Each end of a toy's two control cables needs a fitting that holds the sheath, lets the wire run out and takes up slack. That is four to a model and 200,000 a year.

The cable's sheath is 2.2 mm in diameter and its wire 0.7 mm. The fitting is held in a 1.0 mm steel bracket with a 4.2 mm wide slot or hole, between two nuts, each 2.0 mm thick, with a 5/32 inch Whitworth thread (3.97 mm). The whole fitting must be able to pass through the slot. Give it at least 5 mm of adjustment.

The wire leaves in line with the fitting or up to 35° to one side, and it must not be sawn by an edge. The sheath pushes into the fitting with up to 40 N.

The slot is only 4.2 mm wide, so the fitting has no head: it is one steel pin, 3.97 mm in diameter and 21.5 mm long. At this volume it is formed on a header, thread rolled and drilled through.

The sheath goes into an 8 mm barrel, in a seat 2.3 mm wide and 6 mm deep. That leaves 0.8 mm of wall. The 2.2 mm sheath bears on 2.0 mm² of the seat's shoulder round the 1.5 mm bore, so 40 N is 20 MPa.

The other 13.5 mm is for the thread, which starts 2 mm from the barrel. Bracket and nuts take 5 mm, so 6.5 mm is left for adjustment.

At the wire's mouth the bore opens to 2.4 mm over the last 1.4 mm, on a curve of 2.4 mm radius that runs into the bore without an edge. At the lip the curve has turned 35°, so a wire pulled sideways still lies on a round.

The part in CadQuery (millimetres):

```python
"""Adjuster. The barrel lies below z = 0 and takes the sheath; the wire leaves through the threaded end."""

import cadquery as cq

THREAD_D = 3.97
TIP_CHAMFER = 0.4
ADJUSTER_BARREL_L, ADJUSTER_THREAD_L = 8.0, 13.5  # no thicker than its thread, so that it goes through the holes
ADJUSTER_BORE, SHEATH_SEAT_D, SHEATH_SEAT_L = 1.5, 2.3, 6.0
BELL_D, BELL_L = 2.4, 1.4  # the wire leaves over a rounded mouth, up to 35 degrees off the axis

throat, lip = (ADJUSTER_BORE / 2, ADJUSTER_THREAD_L - BELL_L), (BELL_D / 2, ADJUSTER_THREAD_L)

result = (
    cq.Workplane("XZ")
    .moveTo(SHEATH_SEAT_D / 2, -ADJUSTER_BARREL_L)
    .lineTo(SHEATH_SEAT_D / 2, -ADJUSTER_BARREL_L + SHEATH_SEAT_L)
    .lineTo(ADJUSTER_BORE / 2, -ADJUSTER_BARREL_L + SHEATH_SEAT_L)
    .lineTo(*throat)
    .tangentArcPoint(lip, relative=False)
    .lineTo(THREAD_D / 2 - TIP_CHAMFER, ADJUSTER_THREAD_L)
    .lineTo(THREAD_D / 2, ADJUSTER_THREAD_L - TIP_CHAMFER)
    .lineTo(THREAD_D / 2, -ADJUSTER_BARREL_L + TIP_CHAMFER)
    .lineTo(THREAD_D / 2 - TIP_CHAMFER, -ADJUSTER_BARREL_L)
    .close()
    .revolve(360, (0, 0), (0, 1))
)
```
